Design the arm that holds a laser welding head in front of a robot's wrist.

- It's fixed to a flat adapter plate, 146 × 122 mm, by four M8 screws that come through the plate at ±22 mm across and ±34 mm up and down. They reach 19.5 mm into the arm.
- The head's axis stands upright, 196 mm from the plate, and crosses the wrist's axis.
- The head has a round shank, Ø50 and 70 mm long, under a Ø60 collar. A Ø42 nozzle follows below the shank and must stay free for changing.
- The head is set by hand in height and angle, then locked.
- Rated load: 120 kg at the head's axis, from any side.
- Spatter and heat come from below. 400 a year.

Aluminium 6061 bar, milled, gives a stiff arm with little weight, and one block avoids a joint between arm and holder.

The arm is 64 mm wide and 92 mm high, which leaves room round the four M8 threads. These are 22 mm deep for the 19.5 mm of screw. At the plate, 120 kg on 196 mm makes 231 N m, and across the weaker 64 mm that is under 4 MPa. The size comes from the screws and from stiffness.

At the head the arm ends in a Ø96 boss with a Ø50 bore, so 23 mm of wall stands round the shank. The boss is only 68 mm high. The arm's full 92 mm would reach 22 mm down over the nozzle, so I cut the underside away round the head. The shank then shows by 2 mm and the nozzle is free.

Two M8 set screws in the side, 32 mm apart, lock the shank. They let it slide and turn for setting.

The part in CadQuery (millimetres):

```python
"""Tool arm. The origin is where the head's axis crosses the wrist's axis; z is up, and the arm meets the adapter plate at y = 196."""

import math
import cadquery as cq

NOZZLE_L = 210  # flange to the head's axis
TOOL_PLATE = (146, 122, 14)
TOOL_ARM_W, TOOL_ARM_H, HOLDER_D, HOLDER_H, SHANK_D = 64, 92, 96, 68, 50
TOOL_ARM_L = NOZZLE_L - TOOL_PLATE[2]
THREAD_D, TAP_DRILL, PITCH = 8, 6.8, 1.25
TOOL_ARM_THREAD_DEPTH = 22
HOLDER_THREADS = ((0, 28), (0, -4))
HOLDER_STEP_Y = 42


def tapped_hole():
    """A blind M8 thread in the arm's rear face, with the pilot drill that goes ahead of the tap."""
    r, pilot_r = THREAD_D / 2, TAP_DRILL / 2
    floor = TOOL_ARM_L - TOOL_ARM_THREAD_DEPTH
    pilot_floor = floor - 2 * PITCH
    tip = pilot_floor - pilot_r * math.tan(math.radians(20))
    return (
        cq.Workplane("XY")
        .polyline([(0, TOOL_ARM_L), (r, TOOL_ARM_L), (r, floor), (pilot_r, floor), (pilot_r, pilot_floor), (0, tip)])
        .close()
        .revolve(360, (0, 0), (0, 1))
    )


def make_tool_arm():
    half_w = TOOL_ARM_W / 2
    neck_y = math.sqrt((HOLDER_D / 2) ** 2 - half_w**2)  # where the arm's sides meet the round holder
    arm = (
        cq.Workplane("XY")
        .moveTo(half_w, TOOL_ARM_L)
        .lineTo(half_w, neck_y)
        .threePointArc((0, -HOLDER_D / 2), (-half_w, neck_y))
        .lineTo(-half_w, TOOL_ARM_L)
        .close()
        .extrude(TOOL_ARM_H / 2, both=True)
        .edges("|Z and (not >Y)")
        .fillet(12)
    )

    step = (
        cq.Workplane("XY")
        .box(2 * HOLDER_D, HOLDER_D + HOLDER_STEP_Y, TOOL_ARM_H - HOLDER_H, centered=(True, False, False))
        .translate((0, -HOLDER_D, -TOOL_ARM_H / 2))
    )
    arm = arm.cut(step)

    # bored to fit, with a lead-in
    arm = (
        arm.faces(">Z")
        .workplane(origin=(0, 0, 0))
        .hole(SHANK_D)
        .faces(">Z")
        .edges(cq.selectors.NearestToPointSelector((0, 0, TOOL_ARM_H / 2)))
        .chamfer(1)
    )

    holder_threads = (
        cq.Workplane("YZ", origin=(-HOLDER_D / 2, 0, 0))
        .pushPoints(HOLDER_THREADS)
        .circle(THREAD_D / 2)
        .extrude((HOLDER_D - SHANK_D) / 2 + 1)
    )
    arm = arm.cut(holder_threads)

    for x in (-22, 22):
        for z in (-34, 34):
            arm = arm.cut(tapped_hole().translate((x, 0, z)))
    return arm


result = make_tool_arm()
```
